Seven hoses and cables pass a forklift's mast beside its outer side plate and hang from there in a loop. They are gripped by a plastic clamp bar, which needs an arm to sit on.

Measure sideways from the side plate's outer face:
- The clamp bar is 200 mm long, 30 mm high and 25 mm thick. Its centre is at 105.5 mm.
- It is held by two M8 × 40 screws, 85 mm either side of that centre. Sleeves and their flanges take up 26.5 mm of the screw.
- The clamp's seat is in line with the side plate's rear edge and faces backwards.
- The bar's slots are open to the seat, so the hoses and cables lie against the arm. Their loop moves whenever the mast lifts.

Allow for a 500 N pull fore or aft if a hose snags. The side plate is 9.5 mm steel and can be welded. It is one per truck, 40 a year, in the open.

The clamp only needs a flat seat and two threads, so the arm is a straight strip, laser-cut from S355 and welded by its end to the side plate. A folded bracket would add work and give nothing back.

It is 205.5 mm long, which brings it level with the clamp's outer end, and 60 mm high, twice the clamp, which gives the weld length.

The arm's upper and lower edges stand 15 mm beyond the clamp, and left square from the laser they would chafe the hoses. The loop rubs on the lower one whenever the mast lifts, and the lines above the clamp, which stay still in a lift, shake against the upper one as the truck drives. So both edges are ground to a 3 mm radius on the seat side before the arm is welded on. That leaves 54 mm of flat for the 30 mm clamp.

A 500 N snag on the outermost line, 60 mm beyond the clamp's centre, bends it with 83 N m. Across its 12.7 mm thickness, less the rounded edges, the section modulus is 1,586 mm³, so the stress is 52 MPa. The thickness is really there for the screws: it gives M8 threads 1.6 diameters of grip, with no nuts to hold behind the plate. The screws come just through.

The part in build123d (millimetres):

```python
"""Clamp arm. The origin is the clamp's centre on the seat: x points away from the side plate, y up and z backwards."""

from build123d import *

T10 = 9.53
T13 = 12.7
OUTER_Y = 438
CLAMP_AT = (OUTER_Y + 115, 900)
CLAMP_SCREWS = [(-85, 0), (85, 0)]
ADD, CUT = Mode.ADD, Mode.SUBTRACT


def rect(x0, x1, y0, y1, r=0, mode=ADD):
    with Locations(((x0 + x1) / 2, (y0 + y1) / 2)):
        if r:
            RectangleRounded(abs(x1 - x0), abs(y1 - y0), r, mode=mode)
        else:
            Rectangle(abs(x1 - x0), abs(y1 - y0), mode=mode)


def holes(d, points, mode=CUT):
    with Locations(*points):
        Circle(d / 2, mode=mode)


with BuildPart() as part:
    with BuildSketch():
        rect(OUTER_Y + T10 - CLAMP_AT[0], 100, -30, 30)
        holes(8, CLAMP_SCREWS)
    extrude(amount=-T13)
    fillet(part.edges().group_by(Axis.Z)[-1].filter_by(Axis.X), 3)  # the hoses and cables rub on these two edges

result = part.part
```
